First of three jaws, 120 degrees apart, in a self-centring lathe chuck. Depths run inward from the chuck's front face.

The jaw slides radially in a 16 mm slot, 19 mm deep. Two ribs narrow the slot to 9 mm between depths of 3 and 11. Behind it a spiral ridge drives the jaw: 6 mm pitch, 2.9 thick, centre line from radius 27.5 to 44.5, top at depth 15.05, floor at 19.5, root fillets R1.5. The other two jaws have their teeth 2 and 4 mm farther back, so this one enters first.

Together they grip bar of 3 to 50 mm, and rings of 45 to 110 mm from inside. With a 50 mm bar, the tail must stay within 90 mm of the axis. Grip is 7.9 kN per jaw, up to 11 when freshly oiled, sometimes on two teeth only. Chips and dust get in. 600 a year.

Hard flanks on a tough core suit teeth that bear on a narrow strip, so the jaw is milled from 16MnCr5 and case hardened; its guides are then ground.

It is 15.96 mm wide, for 0.04 mm play in the slot. Side grooves leave an 8 mm web between the ribs, which hold the jaw down. At 55 mm long, its tail reaches 80 mm from the axis on a 50 mm bar.

Eight teeth, 2.9 mm thick, stand at 6 mm pitch. Their flanks are curved to 46 and 25 mm radius, which clears both the largest and the smallest turn of the ridge. Tips end at depth 18, above the ridge's root fillets, and the teeth have R1.5 roots of their own.

The nose is bevelled to 120 degrees with a 3 mm land, so three jaws close to under 2 mm. Two round steps grip rings from 38 to 124 mm. Land and steps are serrated.

CAD program (build123d, mm):

```python
"""Jaw 1. Heights count forward from the back face of the chuck's body, whose front face is at 58; lengths count outward from the gripping land."""

from math import pi, radians, tan
from build123d import *

SLOT_W = 16
RIB = (47, 55)
JAW_ANGLES = (0, 120, 240)
PITCH = 6
ROOT_R = 1.5  # ridge and jaw teeth bear on a line, so their roots are fully rounded
LAND = 3
STEPS_R = 2  # opened so far, the steps are round about the chuck's axis
JAW_L, JAW_SOLE, JAW_TOP, JAW_STEP, JAW_RISERS, JAW_WEB = 55, 43.5, 84, 8.5, (17, 37), 8
SERRATION_W, SERRATION_DEPTH, LAND_SERRATIONS, RISER_SERRATIONS = 1, 0.7, (7, 14, 21), (3, 6)
TOOTH_T, TOOTH_TIP, TOOTH_ROOT, JAW_TEETH, FIRST_TOOTH = 2.9, 40, 44.5, 8, 2.5
TOOTH_RS = (46, 25)  # the hollow flank clears the spiral's largest turn, the round one its smallest
PLAY = 0.04
JAW_W, WHEEL_CORNER = SLOT_W - PLAY, 0.2
JAW_GROOVES = (JAW_WEB, PLAY), (SLOT_W - 2 * WHEEL_CORNER, 2 * WHEEL_CORNER)  # guide grooves, their edges relieved for the slot's ground corners
BEVEL = tan(radians(30))
OUTWARD = (Align.MIN, Align.CENTER, Align.MIN)


def outline(points, plane=Plane.XZ):
    """A face through the corners; on the default plane they are (radius, height) of a turned piece."""
    with BuildSketch(plane) as sketch:
        with BuildLine():
            Polyline(*points, close=True)
        make_face()
    return sketch.sketch


def jaw_plan(stock=0):
    """The nose is bevelled to 120 degrees; stock lies on the land and both sides."""
    side, land = JAW_W / 2 + stock, LAND / 2 - stock / BEVEL
    bevel = (side - LAND / 2) * BEVEL
    return [(-stock, -land), (-stock, land), (bevel, side), (JAW_L, side), (JAW_L, -side), (bevel, -side)]


def jaw_teeth(number):
    """The middle of each tooth: every jaw stands a third of a pitch further along the spiral."""
    first = FIRST_TOOTH + PITCH * JAW_ANGLES[number - 1] / 360
    return [(first + k * PITCH, PITCH / (2 * pi)) for k in range(JAW_TEETH)]


number = 1

last, aside = jaw_teeth(number)[-1]
with BuildSketch() as tooth:
    with Locations((TOOTH_T / 2 - TOOTH_RS[1], 0)):
        Circle(TOOTH_RS[1])
    with Locations((-TOOTH_T / 2 - TOOTH_RS[0], 0)):
        Circle(TOOTH_RS[0], mode=Mode.SUBTRACT)
    Rectangle(2 * PITCH, SLOT_W + PITCH, mode=Mode.INTERSECT)
with BuildPart() as jaw:
    with Locations((-PITCH, 0, TOOTH_ROOT)):
        Box(JAW_L + 3 * PITCH, 2 * SLOT_W, JAW_TOP - TOOTH_ROOT, align=OUTWARD)
    with BuildSketch(Plane.XY.offset(TOOTH_TIP)):
        with Locations((last + PITCH - TOOTH_T / 2, aside)):  # the tail begins where a further tooth would
            Rectangle(3 * PITCH, SLOT_W + PITCH)
            Circle(TOOTH_RS[0], align=(Align.MAX, Align.CENTER), mode=Mode.SUBTRACT)
        with Locations(*jaw_teeth(number)):
            add(tooth.sketch)
    extrude(amount=TOOTH_ROOT - TOOTH_TIP)
    fillet([edge for root in jaw.faces().filter_by(Plane.XY).sort_by(Axis.Z)[-2].inner_wires() for edge in root.edges()], ROOT_R)
    with Locations((last + PITCH / 2, 0)):
        Box(JAW_L, 2 * SLOT_W, JAW_SOLE, align=OUTWARD, mode=Mode.SUBTRACT)
    extrude(outline(jaw_plan(), Plane.XY), JAW_TOP, mode=Mode.INTERSECT)
    for web, play in JAW_GROOVES:
        with Locations((0, 0, RIB[0] - play / 2)), GridLocations(0, web + SLOT_W, 1, 2):
            Box(JAW_L, SLOT_W, RIB[1] - RIB[0] + play, align=OUTWARD, mode=Mode.SUBTRACT)
    with Locations(*[(0, 0, JAW_TOP - drop) for drop in LAND_SERRATIONS]):
        Box(SERRATION_DEPTH, SLOT_W, SERRATION_W, align=OUTWARD, mode=Mode.SUBTRACT)
    for k, riser in enumerate(JAW_RISERS):  # round, serrated steps that grip inside a ring
        with BuildSketch(Plane.XZ):
            with Locations((riser, JAW_TOP - k * JAW_STEP)):
                Rectangle(JAW_L, JAW_STEP, align=(Align.MIN, Align.MAX))
                with Locations(*[(-SERRATION_DEPTH, -drop) for drop in RISER_SERRATIONS]):
                    Rectangle(JAW_STEP, SERRATION_W, align=Align.MIN)
        revolve(axis=Axis((-STEPS_R, 0, 0), (0, 0, 1)), mode=Mode.SUBTRACT)

result = jaw.part
```
